A 3.85 kg floor robot needs 100,000 carriers a year for its right drive wheel, holding motor and greased gears and swinging 26° down from stops 21 mm above the axle. From the axle (forward, up, outward, mm), the wheel's centre is at −9 outward, its 8 x 16 x 5 bearing spans −3.5 to 1.5, 2 mm gear pins stand at (22.4, 0) and (41.7, −3.5), the axle gear is 36.2 across, a cover closes at 13.5, and the motor's face is at (50, 9, 0), with 6.4 pilot and M3 holes 17 apart at −34°. A fixed 4 mm pin at (62, −5.5) crosses housing walls at −20 and 18.4, a spring pulls backward with about 13 N at (58, 29, 7.5), a switch at (37, 25, −10.5) must report the drop, a housing rib with its front face at 38.8 forward, 23 to 34 up and 0.3 to 2.3 outward ends it, and the wheel brings 19 N and 0.8 N m.

Bearing, gear pins and motor must stay in line under load, so one PA6-GF30 moulding holds them all: a 2 mm plate with walls up to the cover, 2 mm thick at the foot.

Round the axle the case has a 21 mm radius. That clears the 18.1 mm gear radius by 0.9 mm inside the wall, and its top, with the cover's, lands on the stops straight above the axle, so the wheel's weight bypasses the pivot. The wheel's offset still twists the arm by about 19 N x 10 mm; a pivot tube 37.7 mm long turns that into 5 N at its ends.

The bearing seat is reamed to 15.94 mm for a press fit, and the pivot is drilled to 4.2 mm, because long moulded bores taper.

A horn carries a 4.2 mm peg for the spring; 13 N at 5.5 mm from the plate bends it to about 8 MPa. A second peg, 12 mm long, points inward to press the switch. The horn's end, rounded to a 4.5 mm radius, meets the housing's rib at 26° and stops the drop.

The model, in build123d:

```python
"""Right arm."""

from functools import cache
from math import acos, atan2, cos, degrees, dist, radians, sin, tan
from build123d import *

WALL = 2
DRAFT = 1
TALL_DRAFT = 0.6
CORNER_R = 1
PLAY, LEAD = 0.2, 0.4  # running clearance of mouldings; lead-in chamfer
CLEAR = 3.2
SMALL_PILOT = 1.8
SMALL_BOSS = 4.8
GRIP, PIN_GRIP = 0.06, 0.02  # interference of a press fit in plastic; on a thin pin
GEAR_PIN_D = 2
B688 = (8, 10.6, 16)
BEARING_W = 5
WHEEL_STAGES = ((0.5, 12, 48), (0.7, 12, 44), (0.8, 12, 44))  # module, pinion, wheel: 53.8 to 1
WHEEL_MOTOR_AT, PIVOT, HORN, HORN_R = (50, 9), (62, -5.5), (58, 29), 4.5
PIVOT_D = 4
PIVOT_TUBE = (-19.5, 18.2)
ARM_RIM = 13.5
ARM_LOW = 2.5
ARM_END_R = 21
ARM_SCREWS = ((-22, 0), (33, 19), (49, -17.5))
MOTOR_HOLES, MOTOR_BOSS_D = 17, 6.4  # face of a 370 or 500 motor: two M3 holes
AXLE_SEAT_Z = ARM_LOW - 1 - BEARING_W
HORN_PEG_D = 4.2


def polar(r, angle, centre=(0, 0)):
    return (centre[0] + r * cos(radians(angle)), centre[1] + r * sin(radians(angle)))


def bearing_to(a, b):
    return degrees(atan2(b[1] - a[1], b[0] - a[0]))


def centres(stage):
    return stage[0] * (stage[1] + stage[2]) / 2


def between(a, b, from_a, from_b):
    """The axle that lies at these distances from two others, to the right of the line from a to b."""
    span = dist(a, b)
    return polar(from_a, bearing_to(a, b) - degrees(acos((from_a**2 + span**2 - from_b**2) / (2 * from_a * span))), a)


ORIGIN = (0, 0)
WHEEL_IDLER = (centres(WHEEL_STAGES[2]), 0)
WHEEL_AXLES = [WHEEL_MOTOR_AT, between(WHEEL_IDLER, WHEEL_MOTOR_AT, centres(WHEEL_STAGES[1]), centres(WHEEL_STAGES[0])), WHEEL_IDLER, ORIGIN]
WHEEL_MOTOR_TURN = bearing_to(*WHEEL_AXLES[:2]) + 90
WHEEL_MOTOR_SCREWS = [polar(k * MOTOR_HOLES / 2, WHEEL_MOTOR_TURN, WHEEL_MOTOR_AT) for k in (1, -1)]


def rect(x0, x1, y0, y1, r=0):
    with BuildSketch() as s:
        with Locations(((x0 + x1) / 2, (y0 + y1) / 2)):
            if r:
                RectangleRounded(abs(x1 - x0), abs(y1 - y0), r)
            else:
                Rectangle(abs(x1 - x0), abs(y1 - y0))
    return s.sketch


def discs(d, *places):
    with BuildSketch() as s:
        with Locations(*(places or [ORIGIN])):
            Circle(d / 2)
    return s.sketch


def stadium(centre, length, width, angle=0):
    with BuildSketch() as s:
        with Locations(centre):
            SlotOverall(length, width, rotation=angle)
    return s.sketch


def profile(*points):
    """A closed outline. A point in a list of its own is one that an arc passes through."""
    edges, last, via = [], points[0], None
    for point in (*points[1:], points[0]):
        if isinstance(point, list):
            via = point[0]
            continue
        edges.append(Edge.make_three_point_arc(last, via, point) if via else Edge.make_line(last, point))
        last, via = point, None
    with BuildSketch() as s:
        add(Face(Wire(edges)))
    return s.sketch


def hull(*circles):
    """The outline of a band round circles (centre, radius), which are listed anticlockwise."""
    pairs = list(zip(circles, (*circles[1:], circles[0])))
    normals = [bearing_to(a, b) - degrees(acos((ra - rb) / dist(a, b))) for (a, ra), (b, rb) in pairs]
    points = []
    for (centre, r), before, after in zip(circles, (normals[-1], *normals), normals):
        points += [polar(r, before, centre), [polar(r, before + (after - before) % 360 / 2, centre)], polar(r, after, centre)]
    return profile(*points)


def merged(*outlines, less=(), within=None):
    with BuildSketch() as s:
        add(outlines)
        if within:
            add(within, mode=Mode.INTERSECT)
        if less:
            add(less, mode=Mode.SUBTRACT)
    return s.sketch


def prisms(outlines, z0, z1, draft=DRAFT, on=Plane.XY):
    """Extrusions from the level z0, where the outlines hold, that narrow by the draft toward z1."""
    plane, way, solids = on.offset(z0), on.z_dir * (1 if z1 > z0 else -1), []
    for outline in outlines if isinstance(outlines, list) else [outlines]:
        for face in outline.faces():
            solid = extrude(plane * face, abs(z1 - z0), dir=way, mode=Mode.PRIVATE).solid()
            if draft:
                sides = [f for f in solid.faces() if abs(f.normal_at().dot(way)) < 0.01]
                solid = solid.draft(sides, Plane(plane.origin, z_dir=way), draft)
            solids.append(solid)
    return solids


def pad(outlines, z0, z1, draft=DRAFT, on=Plane.XY, mode=Mode.ADD):
    add(prisms(outlines, z0, z1, draft, on), mode=mode)


def turned(points, places=(ORIGIN,), on=Plane.XY):
    """Bodies of revolution from a profile (radius, height), one at each place."""
    solid = revolve(Plane.XZ * profile(*points), Axis.Z, mode=Mode.PRIVATE).solid()
    return [on.location * Pos(*place) * solid for place in places]


def spin(points, places=(ORIGIN,), on=Plane.XY, mode=Mode.ADD):
    add(turned(points, places, on), mode=mode)


def bore(d, z0, z1, places=(ORIGIN,), lead=LEAD, on=Plane.XY):
    """Straight holes with a lead-in at the mouth z0."""
    mouth = [(d / 2 + lead, z0), (d / 2, z0 + lead * (1 if z1 > z0 else -1))] if lead else [(d / 2, z0)]
    spin([(0, z0), *mouth, (d / 2, z1), (0, z1)], places, on, Mode.SUBTRACT)


def pilot(d, z0, z1, places=(ORIGIN,), on=Plane.XY):
    """Drafted holes for thread-forming screws, d across at half their depth."""
    taper, way = abs(z1 - z0) / 2 * tan(radians(TALL_DRAFT)), 1 if z1 > z0 else -1
    spin([(0, z0), (d / 2 + taper + 0.3, z0), (d / 2 + taper, z0 + 0.3 * way), (d / 2 - taper, z1), (0, z1)], places, on, Mode.SUBTRACT)


def reamed_seat(bearing, z0, z1):
    """A seat for an outer ring, from the mouth z0 down to z1; the drill's point leaves a cone under the ring."""
    r = (bearing[2] - GRIP) / 2
    spin([(0, z0), (r + LEAD, z0), (r, z0 - LEAD), (r, z1), (r - 0.1, z1), (0, z1 - 0.6 * (r - 0.1))], mode=Mode.SUBTRACT)


def peg(d, z0, z1, places=(ORIGIN,), lead=LEAD, on=Plane.XY):
    """Straight pins with a lead-in at the tip z1."""
    tip = [(d / 2, z1 - lead * (1 if z1 > z0 else -1)), (d / 2 - lead, z1)] if lead else [(d / 2, z1)]
    spin([(0, z0), (d / 2, z0), *tip, (0, z1)], places, on)


def pillars(d, z0, z1, places=(ORIGIN,), draft=DRAFT):
    """Round posts, d across at the free end z1."""
    return turned([(0, z0), (d / 2 + abs(z1 - z0) * tan(radians(draft)), z0), (d / 2, z1), (0, z1)], places)


def boss(d, z0, z1, places=(ORIGIN,), draft=DRAFT, mode=Mode.ADD):
    add(pillars(d, z0, z1, places, draft), mode=mode)


def inside_corners(part):
    """The edges at which two faces meet in a hollow corner."""
    sides = {}
    for face in part.faces():
        for edge in face.edges():
            sides.setdefault(edge, []).append((face.normal_at(edge @ 0.5), edge % 0.5))
    return ShapeList(edge for edge, ((normal, along), *others) in sides.items() if others and normal.cross(others[0][0]).dot(along) < -0.7)


def round_corners(p, r=CORNER_R, z=None):
    """Rounds the inside corners of a piece as it stands so far, or only those at one level."""
    corners = inside_corners(p.part)
    fillet(corners if z is None else corners.filter_by_position(Axis.Z, z - 0.01, z + 0.01), r)


def hollow_out(solids, floor_z, r=CORNER_R):
    """Pockets whose floors are rounded into their walls."""
    add([solid.fillet(r, solid.edges().filter_by_position(Axis.Z, floor_z - 0.01, floor_z + 0.01)) for solid in solids], mode=Mode.SUBTRACT)


def case_walls(outline, screws, rim):
    """Walls and screw bosses of a gearcase, on its base plate."""
    pad(outline(0), WALL, rim)
    hollow_out(prisms(outline(-WALL), WALL, rim, -DRAFT), WALL)
    boss(SMALL_BOSS - 0.2, WALL, rim, screws)
    pilot(SMALL_PILOT, rim, 1.5, screws)


def pin_seats(axles):
    boss(5.4, 0, -2.2, axles)
    peg(5, WALL, ARM_LOW - PLAY, axles, 0)
    bore(GEAR_PIN_D - PIN_GRIP, ARM_LOW - PLAY, -1, axles, 0.3)


def arm_outline(more):
    return hull((ORIGIN, ARM_END_R + more), (WHEEL_AXLES[1], 14.8 + more), (WHEEL_MOTOR_AT, 14 + more))


@cache
def make_right_arm():
    seat_z = AXLE_SEAT_Z
    with BuildPart() as p:
        horn, web = hull(((55, 17), 6), (HORN, HORN_R)), hull(((52, -1), 7), (PIVOT, 4.6))
        pad(merged(arm_outline(0), discs(SMALL_BOSS + 0.4, *ARM_SCREWS), horn, web), 0, WALL, 0)
        boss(B688[2] + 2 * WALL, 0, seat_z - WALL)
        boss(4.1, 0, -12, [HORN], TALL_DRAFT)  # presses the drop switch
        boss(HORN_PEG_D, WALL, 13, [HORN], TALL_DRAFT)  # takes the spring's hook
        round_corners(p)
        case_walls(arm_outline, ARM_SCREWS, ARM_RIM)
        for root, end in ((WALL, PIVOT_TUBE[1]), (0, PIVOT_TUBE[0])):
            boss(8.2, root, end, [PIVOT], TALL_DRAFT)
        pad(stadium(polar(4.6, 150, PIVOT), 4.4, 2.6, 150), WALL, ARM_RIM - 0.5)
        bore(PIVOT_D + PLAY, PIVOT_TUBE[1], 0, [PIVOT])
        bore(PIVOT_D + PLAY, PIVOT_TUBE[0], 0, [PIVOT])
        pad(rect(HORN[0] - 0.8, HORN[0] + 0.8, 19.5, HORN[1]), WALL, 6)
        reamed_seat(B688, WALL, seat_z)  # for a 688 bearing
        bore(B688[2] - 3, seat_z, seat_z - WALL, lead=0)
        pin_seats(WHEEL_AXLES[1:3])
        bore(MOTOR_BOSS_D + 0.1, 0, WALL, [WHEEL_MOTOR_AT], 0.3)
        bore(CLEAR, 0, WALL, WHEEL_MOTOR_SCREWS, 0)
        bore(6, WALL + CORNER_R, WALL, WHEEL_MOTOR_SCREWS, 0)  # flat seats for the heads
    return p.part


result = make_right_arm()
```
